24 closed microtubes stand in this part while it passes them heat from a plate below. Origin at the centre of the plate's top, z up, in mm.

- Tube: 7.9 across, rim 10, 30 long, ending in a 22° cone with tip radius 2. It must stand proud enough to grip.
- Plate: 78 × 47.5, flat, with M3 threads 7 deep at (-27, 20) and (27, -20).
- Surrounding bay: 78.8 × 48.3 at the plate, narrowed to 78.4 × 47.9 by ribs, 80.7 × 50.2 at the mouth, and 32 deep. The part is lowered in by hand, up to 2 aside.
- Lifting rod, at the centre from above: M4 thread, 8 long with its relief, then a 90° cone from 4 to 6 across.
- Heats quickly to 100 °C; a push of 50 N on any tube.
- Taken out, washed and autoclaved.
- Needed: 3,000 a year.

Heat has to spread evenly and quickly, and the part must survive an autoclave, so it is aluminium 6061-T6, milled and then anodised. It measures 78 × 47.5 × 32 mm.

The wells are 8.1 mm across and 23 mm deep, so tubes stand 7 mm proud. Their cone follows the tube's, and the tip radius is 2.1 mm, which a ball cutter can finish. Rows are 10.8 mm apart, which clears the rims by 0.8 mm. Columns are 13.5 mm apart to fit the screws between them: a 6 mm counterbore leaves 0.7 mm to the nearest wells, and 0.2 mm at their lead-ins. That is thin, but carries no load.

The counterbores leave 5 mm under the screw heads, so an M3×10 reaches 5 mm into the plate. The middle has the M4 thread in a hole 14 mm deep, with a 90° countersink for the rod's cone. The lower edge is chamfered by 0.8 mm to find the bay.

CAD program (FreeCAD, mm):

```python
"""Block. The origin is at the centre of its top, 32 above the plate; z is up."""

import math
import FreeCAD as App
import Part
from FreeCAD import Vector

BLOCK_W, BLOCK_D, BLOCK_R, BLOCK_EDGE = 78, 47.5, 1, 0.3
COLUMNS, ROWS, PITCH_X, PITCH_Y, WELL_D, LEAD_IN = 6, 4, 13.5, 10.8, 8.1, 0.5
BLOCK_H, BLOCK_LEAD_IN, WELL_DEPTH, WELL_CONE, WELL_TIP_R = 32, 0.8, 23, 11, 2.1
BLOCK_SCREWS, COUNTERBORE, LIFTER_SINK = [(-27, 20), (27, -20)], 6, 6.6
SCREW_SEAT = 5
LIFTER_D = 4
LIFTER_HOLE = 14
M3_CLEAR = 3.4


def tan(degrees):
    return math.tan(math.radians(degrees))


def cos(degrees):
    return math.cos(math.radians(degrees))


def well_profile():
    """Radius and depth where the cone leaves the bore and where it meets the round tip."""
    tip_r, tip_z = WELL_TIP_R * cos(WELL_CONE), WELL_DEPTH - WELL_TIP_R * (1 - cos(90 - WELL_CONE))
    return (WELL_D / 2, tip_z - (WELL_D / 2 - tip_r) / tan(WELL_CONE)), (tip_r, tip_z)


(bore_r, bore_z), (tip_r, tip_z) = well_profile()
outline = Part.makePolygon([
    Vector(0, 0, -WELL_DEPTH),
    Vector(0, 0, 0),
    Vector(bore_r + LEAD_IN, 0, 0),
    Vector(bore_r, 0, -LEAD_IN),
    Vector(bore_r, 0, -bore_z),
    Vector(tip_r, 0, -tip_z),
])
tip_mid = (90 + WELL_CONE) / 2  # degrees below horizontal, halfway along the round tip
tip = Part.Arc(
    Vector(tip_r, 0, -tip_z),
    Vector(WELL_TIP_R * cos(tip_mid), 0, WELL_TIP_R - WELL_DEPTH - WELL_TIP_R * cos(90 - tip_mid)),
    Vector(0, 0, -WELL_DEPTH),
).toShape()
well = Part.Face(Part.Wire(outline.Edges + [tip])).revolve(Vector(0, 0, 0), Vector(0, 0, 1), 360)

block = Part.makeBox(BLOCK_W, BLOCK_D, BLOCK_H, Vector(-BLOCK_W / 2, -BLOCK_D / 2, -BLOCK_H))
block = block.makeFillet(BLOCK_R, [e for e in block.Edges if e.BoundBox.ZLength > BLOCK_H / 2])
block = block.makeChamfer(BLOCK_EDGE, [e for e in block.Edges if e.CenterOfMass.z > -0.01])
block = block.makeChamfer(BLOCK_LEAD_IN, [e for e in block.Edges if e.CenterOfMass.z < -BLOCK_H + 0.01])

holes = []
for i in range(COLUMNS):
    for j in range(ROWS):
        holes.append(well.translated(Vector((i - (COLUMNS - 1) / 2) * PITCH_X, (j - (ROWS - 1) / 2) * PITCH_Y, 0)))
for x, y in BLOCK_SCREWS:
    holes.append(Part.makeCylinder(M3_CLEAR / 2, BLOCK_H + 2, Vector(x, y, -BLOCK_H - 1)))
    holes.append(Part.makeCylinder(COUNTERBORE / 2, BLOCK_H - SCREW_SEAT, Vector(x, y, SCREW_SEAT - BLOCK_H)))
holes.append(Part.makeCylinder(LIFTER_D / 2, LIFTER_HOLE, Vector(0, 0, -LIFTER_HOLE)))
holes.append(Part.makeCone(0, LIFTER_SINK / 2, LIFTER_SINK / 2, Vector(0, 0, -LIFTER_SINK / 2)))

result = block.cut(holes)
Part.show(result)
```
